This is the lower of two hub plates, 23 mm apart, of a six-rotor drone. Datum: hub centre, y rearward, mm.

Shouldered screws, 3.2 mm across and 1.8 long, hold:
- arm clips at (±38.7, ±85), (±30.7, ±89.7), (±83.9, ±31.5), (±84.4, ±22.2)
- a spacer at (0, 82)
- leg brackets at (±76.5, ±11)
- rail hangers at (±23, ±74), (±37, ±74)

Arm pivots at (±21.5, ±37.2) have 2.2 mm shoulders and must turn. M2.5 clamp bolts pass at (±37.5, ±11) and (±95.5, ±11); the outer ones also hold the brackets.

Battery leads bend round the front edge at y = -93.5, x = ±12, and are tied there through holes at y = -88. They have no fuse, so an EPDM guard, 31 mm long, is glued over this edge and 3.6 mm of each face to keep them from chafing. The folding arms' leads are tied at (±6.5, ±35), through holes at (0, ±35), (±13, ±35). Cables cross the plate near the centre and at (0, 66).

A landing puts 10 N m into each bracket and 61 N on the hangers. Dry outdoor use; 3,000 a year, low cost.

The shoulders settle the thickness. At 2 mm, the heads of the 1.8 mm screws clamp the plate, while the 2.2 mm pivot screws stay free to turn.

Phenolic laminate sheet is light and much cheaper than carbon, and needs no tooling beyond a drill and router. Inside corners have radii of at least 1.3 mm, so a 2.5 mm cutter can pass.

Shouldered screws get 3.3 mm holes, which locate the fittings; clamp bolts get 2.8 mm. The outline is 200 mm square with its corners cut back, leaving 3.1 mm of material outside the outermost bolt holes. Those bolts tie each leg bracket to a tube clamp, so the plate does not carry the landing moment alone.

A 62 mm opening in the middle and six windows round it pass cables and save weight. The front edge is set back 6.5 mm between its two corners, where the battery leads bend round it.

CAD program (CadQuery, mm):

```python
"""Lower plate."""

import cadquery as cq

Z_ARM = 229
PLATE = 2
ARMS = {"left": 0, "rear left": 60, "rear right": 120, "right": 180, "front right": 240, "front left": 300}
FOLD_WAY = {"rear left": -1, "rear right": 1, "front right": -1, "front left": 1}
PIVOT_R = 43
FOLD = 57
CLIP_AT = 50
PARK_AT = 62
CLEAR_25 = 2.8
CLEAR_3 = 3.3
RIM = [(100, 25), (96.5, 26.5), (74.5, 59), (77, 68.5), (74, 74), (25.5, 100), (16.5, 96), (16, 93.5)]
OPENING = [(31, 8.5), (25.5, 18.5), (25, 25), (18.5, 31), (8.5, 31), (6.5, 29)]
WINDOW = [(55.5, 4), (57, 6), (57, 12.5), (70, 19), (76, 15), (76, 11), (74.5, 9)]
SLOT, SLOT_X = [(12, 3), (7, 3), (6, 4.5)], 57
SPACER_Y = 82
CLAMP_X = (37.5, 95.5)
CLAMP_PITCH = 22
BRACKET_X = 76.5  # inner screws of a leg bracket
MAIN_PADS = [(12, -86), (-12, -86)]  # where the battery lead is soldered to the upper plate
LEAD_TIE_HOLES = [(x, y - 2) for x, y in MAIN_PADS]  # in the lower plate, for the ties that relieve the battery lead
ARM_TIE = (6.5, 35)  # a folding arm's supply lead is tied here, between two holes, short of its solder joint on the upper plate
CLIP_HOLES = (9, 18.3)
RAIL_X = 30
HANGER_Y = 74
HANGER_PITCH = 14


def both_sides(half):
    """An outline that is symmetric about the x axis."""
    return [(x, -y) for x, y in half] + half[::-1]


def four_sides(quarter):
    """An outline that is symmetric about both axes."""
    half = quarter + [(-x, y) for x, y in quarter[::-1]]
    return half + [(-x, -y) for x, y in half]


def pair(x, y):
    return [(x, y), (x, -y)]


def four(x, y):
    return pair(x, y) + pair(-x, y)


def pos(x, y, z=0):
    return cq.Location((x, y, z))


def rot(x, y, z):
    """A turn about one of the axes."""
    return cq.Location((0, 0, 0), (x, y, z))


def spot(place, x=0, y=0, z=0):
    """A point of a placed piece in the product's frame."""
    return [round(v, 3) for v in (place * pos(x, y, z)).toTuple()[0]]


def pivot_frame(arm):
    return rot(0, 0, ARMS[arm]) * pos(PIVOT_R, 0, Z_ARM)


def clip_frames(arm):
    """The clips of the open and of the folded arm; their mouths face each other."""
    pivot, side = pivot_frame(arm), FOLD_WAY[arm]
    return [pivot * pos(CLIP_AT, 0) * rot(90 - 90 * side, 0, 0), pivot * rot(0, 0, side * FOLD) * pos(PARK_AT, 0) * rot(90 + 90 * side, 0, 0)]


PIVOT_HOLES = [tuple(spot(pivot_frame(arm))[:2]) for arm in FOLD_WAY]
HUB_HOLES = [tuple(spot(at, 0, -y)[:2]) for arm in FOLD_WAY for at in clip_frames(arm) for y in CLIP_HOLES] + [(0, SPACER_Y)]
INNER_CLAMP_HOLES, OUTER_CLAMP_HOLES = (four(x, CLAMP_PITCH / 2) for x in CLAMP_X)
SPARE_HOLE = (0, -SPACER_Y)
BRACKET_HOLES = four(BRACKET_X, CLAMP_PITCH / 2)
HANGER_HOLES = four(RAIL_X - HANGER_PITCH / 2, HANGER_Y) + four(RAIL_X + HANGER_PITCH / 2, HANGER_Y)
ARM_TIE_HOLES = pair(0, ARM_TIE[1]) + four(2 * ARM_TIE[0], ARM_TIE[1])


def outline(points, radius):
    """A polygon with its corners rounded."""
    return cq.Sketch().polygon(points + points[:1]).vertices().fillet(radius).reset()


def cable_window():
    return outline(both_sides(WINDOW), 1.5)


def hub_windows():
    opening = outline(four_sides(OPENING), 1.5)
    cables = [cable_window().moved(rot(0, 0, angle)) for angle in range(30, 390, 60)]
    slots = [outline(four_sides(SLOT), 1.3).moved(pos(x, 0)) for x in (SLOT_X, -SLOT_X)]
    return cq.Workplane("XY").placeSketch(opening, *cables, *slots).extrude(PLATE)


result = (
    cq.Workplane("XY")
    .placeSketch(outline(four_sides(RIM), 1.3))
    .extrude(PLATE)
    .cut(hub_windows())
    .pushPoints(PIVOT_HOLES + HUB_HOLES + BRACKET_HOLES + HANGER_HOLES + LEAD_TIE_HOLES + ARM_TIE_HOLES + [SPARE_HOLE])
    .circle(CLEAR_3 / 2)
    .cutBlind(PLATE)
    .pushPoints(INNER_CLAMP_HOLES + OUTER_CLAMP_HOLES)
    .circle(CLEAR_25 / 2)
    .cutBlind(PLATE)
)
```
